An electric motor at the tail end of an aircraft needs a removable cover that carries on the fuselage's shape. Distances run aft from the fuselage's end, and the datum line is the motor's axis.

- The fuselage ends in a rounded section about 72 mm wide, 43 mm above the axis and 45 mm below.
- The motor is 50 mm across and lies from 14 to 72 mm aft.
- A plate 60 mm across turns with the propeller, from 80 mm aft.
- A sleeve inside the fuselage's end takes one 2.2 mm screw on each side, 5.5 mm aft, level with the axis. It stands 11 mm out of that end, 1.35 mm inside the fuselage's outer shape, and the cover slides over it.
- Cooling air from the fuselage must get out: at least 1,000 mm² of openings, where rain does not fall in.
- The load is air pressure of about 350 Pa.
- 60 a year.

The cover blends a tall section into a round one, a shape that sheet would need a tool for. At 60 a year I print it in PA12, then fill and paint it.

The wall is 1.2 mm, ample for 350 Pa. It leaves 0.15 mm round the sleeve; prints vary by more, so the cover's front edge is sanded inside until it slides on. The cover ends 78 mm aft in a 62 mm circle, 2 mm ahead of the turning plate and nearly flush with it. Inside, it leaves almost 5 mm round the motor for air.

Five slots, 32 x 9 mm, let the air out: 5 x 271 = 1,350 mm². They lie along the flow, 30° apart round the underside, so rain does not fall in and strips nearly 8 mm wide remain between them.

At each screw a 6 mm boss stands 0.4 mm out of the curved skin and gives the head a flat seat.

The part in CadQuery (millimetres):

```python
"""Cowl. y runs aft from the aircraft's nose, and the fuselage ends at y = 1962; z runs up, and the motor's axis lies at z = 302."""

import math
import cadquery as cq

SIDES = (1, -1)  # port, starboard
CLEAR = {2: 2.4, 2.2: 2.5, 2.5: 2.9, 3: 3.4, 4: 4.5, 6: 6.6}  # clearance holes
HALF_WIDTH, BELLY, BELLY_RADIUS, BELLY_SLOPE = 82, 173, 28, 3  # the belly's slope is the draft of the formed sides
FUSELAGE = [  # y, deck, crease height, crease half-width, flank half-width, top of the flat flank, belly, belly radius, roundness
    (0, 262, 258, 5, 7, 252, 246, 4, 0.4),
    (10, 274, 264, 10, 17, 247, 230, 12, 0.25),
    (25, 292, 276, 17, 32, 242, 212, 23, 0.1),
    (50, 319, 297, 28, 51, 238, 196, 36, 0),
    (90, 353, 326, 42, 70, 236, 186, 42, 0),
    (140, 380, 351, 55, 79, 250, 182, 40, 0),
    (190, 398, 369, 64, HALF_WIDTH, 284, 178, 34, 0),
    (235, 409, 380, 70, HALF_WIDTH, 304, 174, 29, 0),
    (320, 421, 392, 76, HALF_WIDTH, 310, BELLY, BELLY_RADIUS, 0),
    (450, 434, 407, 80, HALF_WIDTH, 310, BELLY, BELLY_RADIUS, 0),
    (600, 447, 422, HALF_WIDTH, HALF_WIDTH, 310, BELLY, BELLY_RADIUS, 0),
    (790, 460, 437, HALF_WIDTH, HALF_WIDTH, 310, BELLY, BELLY_RADIUS, 0),
    (910, 460, 438, HALF_WIDTH, HALF_WIDTH, 310, BELLY, BELLY_RADIUS, 0),
    (1080, 453, 432, HALF_WIDTH, HALF_WIDTH, 310, BELLY, BELLY_RADIUS, 0),
    (1300, 440, 417, HALF_WIDTH, HALF_WIDTH, 310, BELLY, BELLY_RADIUS, 0),
    (1480, 425, 400, HALF_WIDTH, HALF_WIDTH, 310, BELLY, BELLY_RADIUS, 0),
    (1580, 413, 386, 76, 76, 310, 174, BELLY_RADIUS, 0),
    (1700, 396, 367, 64, 64, 310, 181, BELLY_RADIUS, 0.1),
    (1800, 380, 351, 53, 53, 310, 196, BELLY_RADIUS, 0.2),
    (1890, 362, 336, 43, 43, 306, 224, BELLY_RADIUS, 0.5),
    (1960, 345, 322, 36, 36, 302, 256, 30, 0.9),
    (2000, 337, 317, 33, 33, 302, 268, 30, 1),
    (2040, 333, 315, 31, 31, 302, 271, 29, 1)]
COWL_SEAM = 1962
TAIL_END = FUSELAGE[-1][0]
SKIN = 1.2
SEAM = 0.09
THRUST_Z = 302
COWL_SCREW_Y, GILLS, GILL = 1967.5, (30, 60, 90, 120, 150), (2018, 32, 9)  # degrees round the underside; y, length, width


def blend(rows, at):
    """The row at that station, on curves through the given rows that never overshoot them."""
    steps = [b[0] - a[0] for a, b in zip(rows, rows[1:])]
    rates = [[(v - u) / h for u, v in zip(a, b)] for a, b, h in zip(rows, rows[1:], steps)]
    slopes = [rates[0], *([2 * p * q / (p + q) if p * q > 0 else 0 for p, q in zip(a, b)] for a, b in zip(rates, rates[1:])), rates[-1]]
    k = min(max(sum(r[0] <= at for r in rows) - 1, 0), len(steps) - 1)
    t, h = (at - rows[k][0]) / steps[k], steps[k]
    return [(1 + 2 * t) * (1 - t) ** 2 * a + t * (1 - t) ** 2 * h * p + t * t * (3 - 2 * t) * b + t * t * (t - 1) * h * q
            for a, b, p, q in zip(rows[k], rows[k + 1], slopes[k], slopes[k + 1])][1:]


def stations(start, end, count):
    return [start + (end - start) * k / (count - 1) for k in range(count)]


def half_outline(y, inset=0.0, side=1, back=False):
    """Edges of one side of the fuselage at y, from the deck round to the belly (back: the other way), inset from the skin."""
    top, crease, narrow, wide, flat, belly, radius, full = blend(FUSELAGE, y)
    drop, lean = top - crease, crease - flat
    corners = [cq.Vector(x, y, z) for x, z in (
        (0, top), (narrow * (0.64 - 0.21 * full), top - drop * (0.2 - 0.15 * full)), (narrow, crease),
        (narrow + 0.15 * (wide - narrow), crease - 0.6 * lean - 0.3 * lean * full), (wide, flat + 0.35 * lean * (1 - full) + 0.05 * lean * full), (wide, flat),
        (wide, belly + wide * math.tan(math.radians(BELLY_SLOPE))), (0, belly))]
    ways = [(b - a).normalized() for a, b in zip(corners, corners[1:])]
    inward = [cq.Vector(w.z, 0, -w.x) for w in ways]
    bend = {k: math.tan(ways[k - 1].getAngle(ways[k]) / 2) for k in (1, 2, 6)}
    shoulder = (corners[2] - corners[1]).Length
    reach = {1: shoulder * (0.3 + 0.18 * full), 2: shoulder * (0.15 + 0.33 * full), 6: radius * bend[6]}
    points = [p + (m + n) * (inset / (1 + m.dot(n))) for p, m, n in zip(corners, inward[:1] + inward, inward + inward[-1:])]
    arcs = {}
    for k in bend:
        run = max(reach[k] - inset * bend[k], 0.25 * reach[k])
        a, b = points[k] - ways[k - 1] * run, points[k] + ways[k] * run
        centre = a + inward[k - 1] * (run / bend[k])
        arcs[k] = [a, centre + (points[k] - centre).normalized() * (run / bend[k]), b]
    first, last = (p - w * (p.x / w.x) for p, w in ((points[0], ways[0]), (points[7], ways[6])))
    runs = [[first, arcs[1][0]], arcs[1], [arcs[1][2], arcs[2][0]], arcs[2], [arcs[2][2], *points[3:6]], [points[5], arcs[6][0]], arcs[6], [arcs[6][2], last]]
    order = -1 if back else 1
    draw = {2: cq.Edge.makeLine, 3: cq.Edge.makeThreePointArc, 4: lambda *poles: cq.Edge.makeBezier(list(poles))}
    return [draw[len(run)](*(cq.Vector(side * p.x, y, p.z) for p in run[::order])) for run in runs[::order]]


def outline(y, inset=0.0):
    return cq.Wire.assembleEdges(half_outline(y, inset) + half_outline(y, inset, side=-1, back=True))


def hull(start, end, inset=0.0, count=8):
    """The fuselage between two stations as one solid."""
    return cq.Workplane(obj=cq.Solid.makeLoft([outline(y, inset) for y in stations(start, end, count)]))


COWL_SEAT = blend(FUSELAGE, COWL_SCREW_Y)[3] + 0.4

y, long, wide = GILL
cowl = hull(COWL_SEAM + SEAM, TAIL_END, 0, 10).cut(hull(COWL_SEAM - 2, TAIL_END + 2, SKIN, 10))
for side in SIDES:
    cowl = cowl.union(
        cq.Workplane("YZ", origin=(side * (COWL_SEAT - 1.1), COWL_SCREW_Y, THRUST_Z))
        .circle(6 / 2)
        .extrude(side * 1.1)
    )
cowl = cowl.cut(
    cq.Workplane("YZ", origin=(0, COWL_SCREW_Y, THRUST_Z))
    .circle(CLEAR[2.2] / 2)
    .extrude(COWL_SEAT, both=True)
)
for angle in GILLS:  # the cooling air leaves here
    cowl = cowl.cut(
        cq.Workplane("XY", origin=(0, y, THRUST_Z))
        .transformed(rotate=(0, 90 + angle, 0))
        .slot2D(long, wide, 90)
        .extrude(50)
    )

result = cowl
```
